A valve block has to sit 60 mm above the floor of a compressor cabinet, where its pipes meet it; design what carries it. Measured from a point on the floor, the block has two M5 threads in its underside at x = ±24 mm, y = 0, and covers x = −70 to 60 and y = −25 to 25. The floor has screw holes for M4 at x = ±50, y = 0, open from below, and bends upward from x = 59.6. A castor's plate lies on it from x = 4 to 36 and y = −3 to 25, with a nut that reaches 12.2 mm high. Block and valves weigh about 2.7 kg, and the cabinet rolls on castors, so allow for a sideways jolt of 1 g. It stays indoors and dry. One goes into each of 300 units a year.

The castor's plate lies under the block, so the stand has to bridge it. I fold one strip into a hat, 80 mm wide over its legs and 60 mm high. The inner face of the right leg is at x = 38, which clears the plate by 2 mm. Each foot reaches 18 mm outward; the right one ends at x = 58, just before the floor's bend.

The block covers both feet, and no screwdriver gets at them from above. They therefore carry pressed-in M4 nuts, in 5.4 mm holes, and the screws come up through the floor. The block is bolted to the top through two 5.5 mm holes on the bench, while the underside is open.

The strip is 2 mm thick and 40 mm wide. A 1 g jolt is 27 N, or 13.5 N a leg: 13.5 × 60/26.7 gives about 30 MPa at the upper bend, low for this steel.

Laser cutting and four bends of one radius need no special tools at 300 a year. Galvanised DX51D needs no paint.

The model, in OpenSCAD:

```openscad
// Block stand.

$fn = 96;

UNDER = 50;                                   // room for the castors
THICK = 2;
FLOOR = UNDER + THICK;
FOOT = 18;
CLEAR_M5 = 5.5;
CLINCH_HOLE = 5.4;
BLOCK = [130, 50, 46];
BLOCK_AT = [20, 179, 112];
STAND_HALF = 40;
STAND_SCREW = 24;

SIDES = [-1, 1];
h = BLOCK_AT[2] - FLOOR;

// The area below one skin of a hat, with its top and foot bends rounded.
module below(half, top, foot, r_top, r_foot) {
    reach = half + 2 * FOOT;
    offset(r = -r_foot) offset(delta = r_foot)
        offset(r = r_top) offset(delta = -r_top)
            union() {
                translate([-half, -FOOT]) square([2 * half, top + FOOT]);
                translate([-reach, -FOOT]) square([2 * reach, foot + FOOT]);
            }
}

// A hat section that stands on z = 0; half and height are to its outside.
module hat(half, height, t, width) {
    rotate([90, 0, 0])
        linear_extrude(height = width, center = true)
            intersection() {
                difference() {
                    below(half, height, t, 2 * t, t);
                    below(half - t, height - t, 0, t, 2 * t);
                }
                translate([-half - FOOT, -t])
                    square([2 * (half + FOOT), height + 2 * t]);
            }
}

// Cutters through a sheet, at places on it.
module holes(d, places, depth = THICK + 0.5) {
    for (p = places)
        translate(p) cylinder(d = d, h = 2 * depth, center = true);
}

STAND_FEET = [for (s = SIDES) [s * (STAND_HALF + 10), 0, 0]];

difference() {
    hat(STAND_HALF, h, THICK, BLOCK[1] - 10);
    holes(CLEAR_M5, [for (s = SIDES) [s * STAND_SCREW, 0, h]]);
    holes(CLINCH_HOLE, STAND_FEET);
}
```
